Two drawers in a welded chassis run on telescopic slides, one on each side. Welding moves the chassis walls by a millimetre or so, while a slide runs freely only in a narrow gap. A packing piece between wall and slide makes up the difference.

- Datum: the slide's front end, on its centre line.
- Slide: 450 long, 45 high, screwed on at 37, 229 and 421 behind its front end with low-head M4 x 8 screws into the wall, which is 5 thick.
- The wall ends 28 behind the slide's front end.
- Gap between wall and drawer: nominally 14.2, in practice 13.2 to 16.5. The slide needs 12.7 to 13.5.
- A drawer weighs about 20 kg and runs out 450.
- It must not show or catch beyond the slide.
- 1200 a year.

The nominal gap of 14.2 less the slide's 12.7 leaves 1.5 mm, so that is the standard thickness. The same outline is cut from sheet of 0.5 to 3 mm, and the fitter picks the one that leaves the slide its 12.7 to 13.5. Even at 3 mm the screw still reaches more than 3 mm into the wall.

The shim is as high as the slide, 45, and backs it over the whole length of the wall: from 28 to 450 behind the slide's front, 422 in all. Loose washers at the screws would let the rail bow between them when the drawer hangs out.

Three 4.5 mm holes match the slide's. Laser-cut DC01 sheet needs no further shaping, and zinc keeps rust from the joint. The corners are rounded to 3 for handling.

CAD program (build123d, mm):

```python
"""Rail shim. It lies between a chassis wall and its slide; x = 0 is the slide's front end.
WALL_X and WALL_T belong to the chassis's end wall, at whose inner face the slide's wall ends."""

import math
from build123d import *

WALL_X = 578
WALL_T = 6
SLIDE_L = 450
SLIDE_H = 45
SLIDE_X = 600
CABINET_RAIL_HOLES = (37, 229, 421)
SHIM_T = 1.5  # picked from 0.5 to 3 for the welded chassis, to leave each slide its 12.7 to 13.5
CLEAR = {3: 3.4, 4: 4.5, 5: 5.5, 6: 6.6, 8: 9, 10: 11}
DOWN = (Align.CENTER, Align.CENTER, Align.MAX)
CUT = Mode.SUBTRACT


def level(z):
    return Plane.XY.offset(z)


def outline(points, r=0, radii=None):
    """A polygon with corners of radius r; radii gives single corners another."""
    turning = sum(a[0] * b[1] - b[0] * a[1] for a, b in zip(points, points[1:] + points[:1]))
    with BuildSketch() as sketch:
        Polygon(*(points if turning > 0 else points[::-1]), align=None)
        for k, point in enumerate(points):
            if radius := (radii or {}).get(k, r):
                fillet(min(sketch.vertices(), key=lambda v: math.dist((v.X, v.Y), point)), radius)
    return sketch.sketch


def window(x0, x1, y0, y1, r=0):
    return outline([(x0, y0), (x1, y0), (x1, y1), (x0, y1)], r)


def holes(face, points, d, depth):
    with Locations(*[face.location * Pos(*p) for p in points]):
        Cylinder(d / 2, depth, align=DOWN, mode=CUT)


with BuildPart() as shim:
    extrude(window(-SLIDE_L, WALL_X - WALL_T - SLIDE_X, -SLIDE_H / 2, SLIDE_H / 2, 3), amount=SHIM_T)
    holes(level(SHIM_T), [(-x, 0) for x in CABINET_RAIL_HOLES], CLEAR[4], SHIM_T)

result = shim.part
```
